The lower arm carries a robot's elbow 600 mm above its shoulder axis. Distances across are from the arm's mid-plane.

- Near side: drive shaft ending at 72 mm, 70 mm spigot, six M10 screws on a 48 mm circle, three 8 mm dowels on a 54 mm circle.
- Far side: support bearing, 47 mm outside, from 43 to 55 mm, with 2 mm of float inward.
- Elbow: two 25 × 47 × 15 taper bearings, backed at 32 mm, with seals outside; the elbow's levers begin at 58 mm.
- A 26 × 24 mm rod swings close behind the arm.
- The crank that drives the rod turns beside the hub, from 58 mm on the far side. A polyurethane sleeve on its pin, 50 mm across and 15 to 51 mm toward the far side, stops against the arm's rear web 132 mm above the shoulder axis.
- Seven lines, 5 to 9 mm thick, pass protected from shoulder to elbow; two more are clipped outside.
- Three M6 stop buffers, 28 to 43 mm toward the far side: 97 mm before and behind the shoulder axis, and at the back, 461 mm up.
- Load: 33 kg at the elbow; 600 N m peak at the shoulder.
- 200 a year.

The lines need a way through and the arm's own weight loads the shoulder, so I make it a hollow aluminium casting. A356 in sand, on one core, suits 200 a year; it is then bored from both sides.

The beam is a box 110 mm wide and 70 mm deep at its foot, with sides about 10 mm thick and an 8 mm rear web. Under 33 kg it bends roughly 324 N × 600³ / (3 × 72,000 × 2.1 million) = 0.15 mm. Behind the web, two flanges form a channel that the rod can dip into. At the top the box opens into a fork with a 54 mm gap, where the lines come out between the elbow bearings. The band just below the fork stands out by 2 mm, but only in front: the sides there stay at the beam's 55 mm, 3 mm from the elbow's levers. Both faces stay as cast, and each casting can be some 0.6 mm out per side, which still leaves 1.8 mm. A band that stood out at the sides too, at 57 mm, would have only 1 mm, and they could rub.

The hub is 200 mm across and open at the back, for the lines and the core's support. Its near wall is thick enough for M10 threads 26 mm long. Flats on the hub seat two buffers, each backed by a cast heel.

The part in CadQuery (millimetres):

```python
"""Lower arm."""

import math
import cadquery as cq

ARM_L = 600  # shoulder axis to elbow axis, and the length of the parallel rod
DRAFT = 1.5  # degrees, on all castings
SLOPE = math.tan(math.radians(DRAFT))
LEAD = 0.5  # lead-in of seats, spigots and shaft ends
SLIP = 0.02
PITCH = {3: 0.5, 4: 0.7, 5: 0.8, 6: 1, 8: 1.25, 10: 1.5, 12: 1.75, 16: 2}
CLEAR = {3: 3.4, 4: 4.5, 5: 5.5, 6: 6.6, 8: 9, 10: 11, 12: 13.5, 16: 18}


def ring_of(r, angles, x=0, y=0):
    return [(x + r * math.cos(math.radians(a)), y + r * math.sin(math.radians(a))) for a in angles]


def spaced(r, count, first=0):
    return ring_of(r, [first + 360 * k / count for k in range(count)])


B6005 = (25, 47, 12)
B32914 = (70, 100, 20)
B32005 = (25, 47, 15)
OUTPUT_END = 72
OUTPUT_BOLTS, OUTPUT_PINS = spaced(24, 6, 30), spaced(27, 3)
HUB_R, HUB_NEAR, HUB_ROOM = 100, 76, (-46, 30)
HUB_SLOT = (-85, -24, -55)  # front, inner side and top of the slot that the lines pass when the arm leans forward
ARM_HALF, ARM_FRONT, ARM_FRONT_TOP, ARM_WEB, ARM_BACK, ARM_WALL = 55, -48, -40, 22, 46, 8
ARM_FLANGES_Z, ARM_BAND, ARM_FORK_R, ARM_FORK_IN = 168, (524, 548), 39, 27
ELBOW_BEARING_Y, SEALING_CAP = 32, (37, 5)
TIE_BEARING_Y = 43
TIE_FLOAT = 2
ARM_PLUGS, ARM_PLUG_X, ARM_SIDE_PLUG = [(-30, 452), (34, 325)], (40.5, 42.5), (8, 397, 54)
ARM_CLIPS, ARM_CLIP_Y = [(-12, 330), (-24, 270)], 53
BUFFER = (40, 26, 14)
BUFFER_X = 97
FRONT_BUFFER = (28, -5)
HEEL = (14, 8)
REAR_BUFFER, ELBOW_BUFFER = (42.5, 0), (34, 30, 461)  # the second meets the rod's upper pin 65 degrees below square
EYE_RELIEF = (3, 30, 112, 152)
NEAR = cq.Location((0, 0, 0), (1, 0, 0), 90)  # z toward -y, with y up
FAR = cq.Location((0, 0, 0), (1, 0, 0), -90)  # z toward +y, with y down
REAR = cq.Location(cq.Plane.named("YZ"))  # z toward +x, with y up
FRONT = REAR * cq.Location((0, 0, 0), (0, 1, 0), 180)  # z toward -x, with y up


def pos(x, y, z):
    return cq.Location((x, y, z))


def at(frame, points, z=0):
    """Places on a face of that frame."""
    return [frame * pos(x, y, z) for x, y in points]


def flipped(points):
    return [(x, -y) for x, y in points]


def placed(tool, places):
    """Copies of that tool at those places."""
    return cq.Workplane("XY").newObject([tool.val().moved(place) for place in places])


def cutter(*steps, lead=0):
    """A stepped round hole from z = 0 down: (diameter, depth), ...; lead chamfers its mouth."""
    r, z = steps[0][0] / 2, 0
    points = [(0, 0), (r + lead, 0), (r, -lead)]
    for d, depth in steps:
        points += [(d / 2, z), (d / 2, -depth)] if z else [(d / 2, -depth)]
        z = -depth
    points = list(dict.fromkeys(points + [(0, z)]))
    return cq.Workplane("XZ").polyline(points).close().revolve(360, (0, 0, 0), (0, 1, 0))


def tapped(m, depth):
    return cutter((m, depth), (round(m - PITCH[m], 1), depth + 3 * PITCH[m]))


def seat(bearing, depth, relief=2):
    """A bearing's bore, relieved under its inner ring."""
    d, big, wide = bearing
    return cutter((big, depth), (big - 2 * math.ceil((big - d) / 8), depth + relief), lead=LEAD)


def pad(x, y, z, height, r=3):
    """A cast pad between those x and y."""
    profile = cq.Sketch().rect(x[1] - x[0], y[1] - y[0]).vertices().fillet(r)
    return (
        cq.Workplane("XY", origin=((x[0] + x[1]) / 2, (y[0] + y[1]) / 2, z))
        .placeSketch(profile)
        .extrude(height, taper=DRAFT)
    )


def arm_section(z, front, back, grow=0):
    """Across the beam, with draft from its parting on x = 0."""
    half, front = ARM_HALF + grow, front - grow
    side = lambda x: half - abs(x) * SLOPE
    points = [(front, -side(front)), (0, -half), (back, -side(back)), (back, side(back)), (0, half), (front, side(front))]
    face = cq.Face.makeFromWires(cq.Wire.makePolygon([cq.Vector(x, y, z) for x, y in points], close=True))
    for x, r in ((front, max(12 + grow, 4)), (back, 3)):
        face = face.fillet2D(r, [v for v in face.Vertices() if abs(v.Center().x - x) < 1e-4])
    return face.outerWire()


def lofted(sections):
    return cq.Workplane(obj=cq.Solid.makeLoft(sections, True))


def arm_room():
    """The core: inside the hub, out at its back, and up the beam."""
    wide = HUB_ROOM[1] - HUB_ROOM[0]
    return (
        cq.Workplane("XZ", origin=(0, HUB_ROOM[1], 0))
        .circle(HUB_R - 10)
        .extrude(wide)
        .union(
            cq.Workplane("XY", origin=(ARM_WEB, sum(HUB_ROOM) / 2, 0))
            .box(HUB_R - ARM_WEB + 1, wide, 2 * HUB_R + 2, centered=(False, True, True))
        )
        .union(
            cq.Workplane("XY", origin=(HUB_SLOT[0], HUB_ROOM[0], -HUB_R - 1))
            .box(ARM_WEB - HUB_SLOT[0], HUB_SLOT[1] - HUB_ROOM[0], HUB_R + 1 + HUB_SLOT[2], centered=False)
        )
        .union(lofted([
            arm_section(z, x, ARM_WEB - ARM_WALL, -ARM_WALL - 2)
            for z, x in ((40, ARM_FRONT), (ARM_BAND[0] - 30, ARM_FRONT_TOP - 1))
        ]))
        .union(
            cq.Workplane("XY", origin=(-9, 0, ARM_BAND[0] - 32))
            .box(42, 2 * ARM_FORK_IN, ARM_BAND[1] - ARM_BAND[0] + 34, centered=(True, True, False))
        )
        .union(
            cq.Workplane("XY", origin=(0, 0, ARM_BAND[1]))
            .box(2 * ARM_BACK + 20, 2 * ARM_FORK_IN, ARM_L + ARM_FORK_R - ARM_BAND[1] + 1, centered=(True, True, False))
        )
    )


ARM_SEATS = at(NEAR, ARM_CLIPS, ARM_CLIP_Y) + at(FAR, flipped(ARM_CLIPS), ARM_CLIP_Y)  # for the clips, two on each side
BUFFERS = [pos(-BUFFER_X, *FRONT_BUFFER) * FRONT, pos(BUFFER_X, *REAR_BUFFER) * REAR, pos(*ELBOW_BUFFER) * REAR]
ARM_PLUG_SEATS = [FRONT * pos(*point, x) for point, x in zip(ARM_PLUGS, ARM_PLUG_X)] + [NEAR * pos(*ARM_SIDE_PLUG)]


def channel(half, height):
    """A core for the beam's back, from z = 100 up, with rounded inner corners."""
    return (
        cq.Workplane("XY", origin=(0, 0, 100))
        .polyline([(ARM_WEB, -half), (ARM_BACK + 2, -half - 1), (ARM_BACK + 2, half + 1), (ARM_WEB, half)])
        .close()
        .extrude(height)
        .edges("|Z and <X")
        .fillet(4)
    )


def arm_body():
    near = lambda x: -HUB_NEAR + abs(x) * SLOPE
    far = lambda x: ARM_HALF + 1 - abs(x) * SLOPE
    hub = (
        cq.Workplane("XY")
        .polyline([(-110, near(110)), (0, near(0)), (110, near(110)), (110, far(110)), (0, far(0)), (-110, far(110))])
        .close()
        .extrude(HUB_R + 5, both=True)
        .intersect(cq.Workplane("XZ").circle(HUB_R).extrude(100, both=True))
        .intersect(cq.Workplane("XY").box(2 * BUFFER_X, 3 * HUB_R, 3 * HUB_R))  # flats for the hub's buffers
    )

    # the beam, with a channel for the rod at its back
    side_view = (
        cq.Workplane("XZ")
        .polyline([
            (-60, 50), (ARM_WEB, 50), (ARM_WEB, ARM_FLANGES_Z), (ARM_BACK + 1, ARM_FLANGES_Z + 40),
            (ARM_BACK + 1, ARM_BAND[1]), (ARM_FORK_R, ARM_L + ARM_FORK_R - 1), (0, ARM_L + ARM_FORK_R),
            (-ARM_FORK_R, ARM_L + ARM_FORK_R - 1), (-44, ARM_BAND[1]), (-60, ARM_BAND[1] - 20),
        ])
        .close()
        .extrude(70, both=True)
        .edges("|Y")
        .edges(">>Z[-2]")
        .fillet(ARM_FORK_R - 4)
    )
    inner = ARM_HALF - ARM_WALL
    beam = (
        lofted([
            arm_section(60, ARM_FRONT, ARM_BACK),
            arm_section(ARM_BAND[0], ARM_FRONT_TOP, ARM_BACK),
            arm_section(ARM_L + ARM_FORK_R + 5, ARM_FRONT_TOP, ARM_BACK),
        ])
        .intersect(side_view)
        .cut(channel(inner - 2, ARM_BAND[0] - 130))
        .cut(channel(20, ARM_L))
    )

    # the band under the fork; it stands out only in front, and its sides lie 1 inside the beam's, clear of the elbow's levers
    band = lofted([
        arm_section(z, ARM_FRONT_TOP - 1 - rise, 20, -1)
        for z, rise in ((ARM_BAND[0] - 2, -1), (ARM_BAND[0] + 2, 2), (ARM_BAND[1] - 3, 2), (ARM_BAND[1] + 1, -1))
    ])

    long, wide = BUFFER[0] / 2, BUFFER[1] / 2
    heel = pad((3 - wide, wide - 3), (long, long + HEEL[0]), -8, HEEL[1] + 8, 2)  # backs a hub's buffer
    elbow_pad = pad((-wide - 1, wide + 5), (-long - 1, long + 1), ARM_WEB - ELBOW_BUFFER[0] - 1, ELBOW_BUFFER[0] - ARM_WEB + 1)
    deep, room, *span = EYE_RELIEF
    relief = pad((-room / 2, room / 2), span, -ARM_WEB - 1, deep + 1)
    return (
        hub.union(beam)
        .union(band)
        .union(placed(heel, BUFFERS[:2]))
        .union(placed(elbow_pad, BUFFERS[2:]))
        .cut(placed(relief, [FRONT]))  # the rod's eye stays clear while the crank's sleeve gives
    )


def spotface(d):
    """Clears the casting's skin above a machined face."""
    return cutter((d, 3)).translate((0, 0, 3))


arm = arm_body().cut(arm_room())

hub_near = [NEAR * pos(0, 0, HUB_NEAR - 1.5)]
arm = (
    arm.cut(placed(spotface(84), hub_near))
    .cut(placed(cutter((B32914[0], HUB_NEAR - 1.5 - OUTPUT_END), lead=LEAD), hub_near))
    .cut(placed(cutter((10, 28)), at(NEAR, OUTPUT_BOLTS, OUTPUT_END)))
    .cut(placed(cutter((8 + SLIP, 11), lead=LEAD), at(NEAR, OUTPUT_PINS, OUTPUT_END)))
)

hub_far = [FAR * pos(0, 0, ARM_HALF - 1)]
arm = (
    arm.cut(placed(spotface(56), hub_far))
    .cut(placed(seat(B6005, ARM_HALF - 1 - TIE_BEARING_Y + TIE_FLOAT, 12), hub_far))
)

elbow = [pos(0, 0, ARM_L) * side * pos(0, 0, ARM_HALF - 1) for side in (NEAR, FAR)]
elbow_seat = cutter((B32005[1], ARM_HALF - 1 - ELBOW_BEARING_Y), (SEALING_CAP[0], ARM_HALF - ARM_FORK_IN), lead=LEAD)
arm = arm.cut(placed(spotface(56), elbow)).cut(placed(elbow_seat, elbow))

arm = (
    arm.cut(placed(cutter((15, 3), (5, 14)).translate((0, 0, 3)), ARM_SEATS))
    .cut(placed(cutter((CLEAR[8], 28)), [NEAR * pos(0, 0, OUTPUT_END)]))  # tooling hole
    .cut(placed(tapped(6, 9), BUFFERS))
    .cut(placed(cutter((10, 3), (5, 15)).translate((0, 0, 3)), ARM_PLUG_SEATS))
)

result = arm
```
